- Closes the hinge and spring room of a flap under a robot's polycarbonate dust box, after flap and spring are in.
- Datum: the flap's hinge line, x toward its tail, z up, y from the middle.
- Recess in the box's underside: x −2.9 to 18.1, y ±28.1, from z −3.9 (underside) up to z −2.4.
- Flap: 2 mm thick, centred on the hinge line, with 3 mm pivots from y ±21 to ±25.6. They lie in slots that are open below, 3.5 mm wide and out to y ±26.
- The flap must open 25 degrees downward, no further.
- Load: a spring on the tail and suction on the flap push the pivots down with up to 9 N together.
- Nothing may stand below the box.
- It is never opened again. Dust, some damp.
- 50,000 a year.

This plate does three jobs: it holds the pivots up, stops the flap, and shuts the spring's room.

It is polycarbonate, so that it welds to the box. At 1.5 mm it fills the recess and ends flush below. In plan it is 20.8 x 56 mm, with 0.1 mm of play all round.

A flat upper face couldn't be welded reliably, as an ultrasonic weld needs a ridge that melts first. So that face has three, 0.5 mm high and 0.6 mm wide at the foot: along y ±27 from x −2 to 16, and across at x 17 from y −26 to 26. There they clear the slots by 0.7 mm, and the spring's room, which ends at x 14.8, by 1.9 mm. Each has a section of 0.16 mm². The melt spreads between the faces and into the gap beside the plate, which alone holds 0.1 x 1.5 = 0.15 mm², so the plate can sink flush.

Two pads, 3 x 3.3 mm and 0.85 mm high, reach into the slots under the pivots. They leave 0.05 mm, so the flap turns freely but can't drop. Each takes half of the 9 N, or 4.5/(3 x 3.3) = 0.45 MPa over its foot.

The front edge is the stop. At 25 degrees the flap's underside crosses z −2.4 at x −(2.4 − 1/cos 25°)/tan 25° = −2.8, so the edge lies exactly there. No separate stop is needed.

The part has no undercuts and needs only a simple two-part mould with an edge gate.

CAD program (OpenSCAD, mm):

```openscad
// Port cover. The origin is the robot's: the flap's hinge line lies at x 70, z 18.6.

$fn = 96;
eps = 0.01;

SIDES = [-1, 1]; // left, right
BOX_BOTTOM = 14.7;
FLAP_AT = [70, 18.6];
FLAP_W = 42;
FLAP_OPEN = 25;

PORT_EDGE = FLAP_AT[0] - (FLAP_AT[1] - BOX_BOTTOM - 1.5 - 1 / cos(FLAP_OPEN)) / tan(FLAP_OPEN); // the open flap lies on it

hinge = FLAP_AT[0];
half = FLAP_W / 2;
plate_top = BOX_BOTTOM + 1.5;

module block(x0, x1, y0, y1, z0, z1) {
    translate([x0, min(y0, y1), z0])
        cube([x1 - x0, abs(y1 - y0), z1 - z0]);
}

// A ridge on the plate, narrowing by the draft on all sides; its root sinks into the plate by eps.
module ridge(x0, x1, y0, y1, height = 0.5, draft = 30) {
    root = [x1 - x0, abs(y1 - y0)] + 2 * eps * tan(draft) * [1, 1];
    tip = [x1 - x0, abs(y1 - y0)] - 2 * height * tan(draft) * [1, 1];
    translate([(x0 + x1) / 2, (y0 + y1) / 2, plate_top - eps])
        linear_extrude(height = height + eps, scale = [tip[0] / root[0], tip[1] / root[1]])
            square(root, center = true);
}

union() {
    block(PORT_EDGE, hinge + 18, -half - 7, half + 7, BOX_BOTTOM, plate_top);

    for (s = SIDES)
        block(hinge - 1.5, hinge + 1.5, s * (half + 1.4), s * (half + 4.7), plate_top - eps, FLAP_AT[1] - 1.55);

    // ridges that melt first as the plate is welded into the box
    for (s = SIDES)
        ridge(hinge - 2, hinge + 16, s * (half + 5.7), s * (half + 6.3));
    ridge(hinge + 16.7, hinge + 17.3, -half - 5, half + 5);
}
```
